- Anchors a wire loop to the front shell of a thigh cuff; a 25 mm strap runs through the loop and pulls the cuff together.
- Shell: a plastic cone with a radius of 72.8 mm at this height.
- Datum: the front one of two 4 mm rivets. The second sits 13 mm farther back round the cone.
- Loop: its bar is 2.9 mm thick and lies about 41 mm back from the datum, measured round the shell. Its middle stands 3 mm off the shell's tangent. The loop is 29 mm wide inside and must be free to swing.
- Pull: up to 75 N, if one pair of straps takes the whole 145 N of the cuff.
- Skin, clothes and sweat are close by.
- Twenty a year.

The loop must swing, lie close to the leg and never come off. A strip of webbing does all three: it goes round the bar and comes back onto itself, and both rivets pass through both layers. Pulling on the loop then can't open the fold.

The webbing is 25 mm wide like the strap, and 1.5 mm thick. With 75 N the two rivets bear on it with 75 / (2 × 4 × 3) = 3 MPa. The fold leaves 3 mm inside for the 2.9 mm bar.

From the rivets the strip follows the cone, then runs straight for its last 9.6 mm, so that the loop points along the strap's pull. Behind the bar the upper layer steps down and lies flat on the lower one. The strip is cut to length, punched, and folded round its loop before riveting.

The part in CadQuery (millimetres):

```python
"""Upper outer tab.

The origin is the middle of the inner layer at the strip's front end; the brief's datum, the front rivet, lies 7 mm farther along the strip.
X sets out along the strip toward the loop, Y points to the leg, and Z runs across the webbing's width.
"""

import math
import cadquery as cq

RIVET_D = 4
CUFF_R = 70
CUFF_TAPER = 5.5
WEB_T = 1.5
NARROW = 25
LAYER = WEB_T + 0.05  # from one layer of webbing to the next
FOLD_R, STEP_R, STEP_ANGLE = 1.5 * WEB_T, 2.5, 30  # a fold round a bar, and the step that lays it down again
STRAP_Z = 29
TAB_FROM, TAB_TO = 42, 70  # degrees from the front of the cuff
STRAP_RIVETS = (7, 20)


def bend_move(angle, radius):
    y = math.copysign(radius, angle)
    return cq.Location((0, y, 0)) * cq.Location((0, 0, 0), (0, 0, 1), angle) * cq.Location((0, -y, 0))


def side_points(path, y):
    """The points of one side of a strip: its start, then the end of each straight and the middle and end of each bend."""
    place = cq.Location()
    places = [place]
    for straight, angle, radius in path:
        place = place * cq.Location((straight, 0, 0))
        places.append(place)
        if angle:
            places.append(place * bend_move(angle / 2, radius))
            place = place * bend_move(angle, radius)
            places.append(place)
    return [(p * cq.Location((0, y, 0))).toTuple()[0][:2] for p in places]


def draw_side(edge, points):
    """Draws a side from its first point, with straights and bends in turn."""
    edge = edge.lineTo(*points[1])
    for i in range(2, len(points), 3):
        edge = edge.threePointArc(points[i], points[i + 1]).lineTo(*points[i + 2])
    return edge


def strip_edge(path, thickness):
    """The edge of a strip."""
    near = side_points(path, -thickness / 2)
    far = side_points(path, thickness / 2)[::-1]
    edge = draw_side(cq.Workplane("XY").moveTo(*near[0]), near)
    return draw_side(edge.lineTo(*far[0]), far).close()


def step_down(lead):
    """Lays the layer that comes back round a bar onto the one below it; the length that this takes, and the path."""
    turn = math.radians(STEP_ANGLE)
    slope = (2 * FOLD_R - LAYER - 2 * STEP_R * (1 - math.cos(turn))) / math.sin(turn)
    return lead + 2 * STEP_R * math.sin(turn) + slope * math.cos(turn), [(lead, -STEP_ANGLE, STEP_R), (slope, STEP_ANGLE, STEP_R)]


EYE_L, STEP = step_down(1.6)

lead = 2
r = CUFF_R + STRAP_Z * math.tan(math.radians(CUFF_TAPER)) + WEB_T / 2
arc = TAB_TO - TAB_FROM
path = [(lead, arc, r), (EYE_L + 1.6, -180, FOLD_R), *STEP, (1.6, -arc, r + LAYER), (2, 0, 0)]

band = strip_edge(path, WEB_T).extrude(NARROW / 2, both=True)

# The rivets go through both layers, square to the first bend
for s in STRAP_RIVETS:
    place = cq.Location((lead, 0, 0)) * bend_move(math.degrees((s - lead) / r), r)
    outside = place * cq.Location((0, -2 * WEB_T, 0)) * cq.Location((0, 0, 0), (1, 0, 0), 90)
    band = band.cut(cq.Workplane(cq.Plane(outside)).circle(RIVET_D / 2).extrude(-3 * WEB_T))

result = band
```
